- Job: close the back of the insulating base that holds a switch unit's plug-in fingers, keep the fingers from being pushed back, and hold them upright against their stiff cables.
- Datum: x and z from the middle of the box; y from the outer face of its floor, positive into the box (mm).
- Base: rim at y 8.5, outline x -101 to 134, z ±46. M4 fixings at x -55 and 80, z ±40, and at 98/-14.
- Phase fingers pass through at x/z -73/-8, 45/9 and 101/2, each 16 x 3. Their ears, 30 wide, end at y 8.4. Washers on their terminal bolts begin at y 18.5.
- Earth fingers pass at x -79 and -31, each 16 wide, from z 16 to 17.5. A strap bolted to them and screwed to the box takes their push; it passes over the cover at y 13.
- Load: plugging in pushes each phase finger back with up to 2 x 85 x 0.9 = 150 N.
- 600 V, indoor, warm. 2,000 units are built yearly.

Up to 150 N pushes each phase finger into the box, so its ears must meet something solid. A 3.5 mm plate lies 0.1 mm above them, and each ear bears on nearly 7 mm of it beside the opening. Seven 4.5 mm holes take M4 fixings, three of them beside the phase fingers.

On the brief's five fixings alone, a 2 mm plate would be too limp for that push. The nuts nearest the finger at x -73 would stand 80 mm apart. A strip of plate 60 mm wide between them (E 9,500 MPa, I 40 mm⁴) would bend 150 x 80³ / (192 x 9,500 x 40) = 1 mm with its ends clamped, and 4 mm with them free. The finger at x 45 would be held no better. The plate is therefore 3.5 mm thick, up to y 12, which leaves 1 mm below the earth strap. It also has two more M4 fixings, at x/z -76/-24 and 42/-7. The base's designer is asked for a boss at each, like that at 98/-14: 9 mm across, level with the rim, with a 4.5 mm hole for an M4x16 screw and its nut. Each phase finger then presses about 16 mm from a screw. A strip 40 mm wide (I 143 mm⁴) over the 64 mm from screw to stud gives 150 x 16² x 48² / (3 x 9,500 x 143 x 64) = 0.3 mm. The mould is gated at the plate, which sets after the thinner sleeves.

The plate alone would let a stiff cable tilt a finger. Each phase opening therefore has a sleeve that rises to y 16.5, 2 mm short of the terminal washer. Its bore tapers from 16.4 x 3.3 mm to about 16.2 x 3.1, so it is closest round the 16 x 3 mm finger at the top, where the cable pulls. Its walls are about 2 mm; beside the 3.5 mm plate they set first, hence the gate there.

The earth fingers get plain slots of 16.3 x 1.8 mm.

The sleeves touch live metal, so the part is flame-retardant PBT with 30% glass. Injection moulding forms plate and sleeves in one shot.

The model, in CadQuery:

```python
"""Finger cover."""

import cadquery as cq

PLAY, DRAFT = 0.3, 0.6
SIDES = (-1, 1)
PHASES = [(-73, -8), (101, 2), (45, 9)]
EARTHS = [(-79, 16), (-31, 16)]
COVER_Y = 8.5
COVER_T = 3.5  # stiff enough for the fingers' push
SLEEVE_Y = 16.5
BASE_FLANGE, BASE_STUDS = (-101, 134, -46, 46), [(x, s * 40) for x in (-55, 80) for s in SIDES]
POCKET_SCREWS = [(98, -14), (-76, -24), (42, -7)]  # one beside each phase finger
CONTACT_T = 1.5


def layer():
    """A workplane on the cover's underside, facing +y, with local coordinates (z, x)."""
    return cq.Workplane("ZX", origin=(0, COVER_Y, 0))


x0, x1, z0, z1 = BASE_FLANGE
phases = [(z, x) for x, z in PHASES]

plate = (
    layer()
    .center((z0 + z1) / 2, (x0 + x1) / 2)
    .rect(z1 - z0, x1 - x0)
    .extrude(COVER_T)
    .edges("|Y")
    .fillet(4)
)
holes = (
    layer()
    .pushPoints([(z, x) for x, z in BASE_STUDS + POCKET_SCREWS])
    .circle(4.5 / 2)
    .extrude(COVER_T)
)
slots = (
    layer()
    .pushPoints([(z + CONTACT_T / 2, x) for x, z in EARTHS])
    .rect(CONTACT_T + 0.3, 16.3)
    .extrude(COVER_T)
)

# sleeves hold the fingers upright
sleeve_profile = (
    cq.Sketch()
    .push(phases)
    .rect(2 * CONTACT_T + 4.4, 20.5)
    .reset()
    .vertices()
    .fillet(1.5)
)
sleeves = layer().placeSketch(sleeve_profile).extrude(SLEEVE_Y - COVER_Y, taper=DRAFT)
pockets = (
    layer()
    .pushPoints(phases)
    .rect(2 * CONTACT_T + PLAY, 16.4)
    .extrude(SLEEVE_Y - COVER_Y, taper=DRAFT)
)

result = plate.cut(holes).cut(slots).union(sleeves).cut(pockets)
```
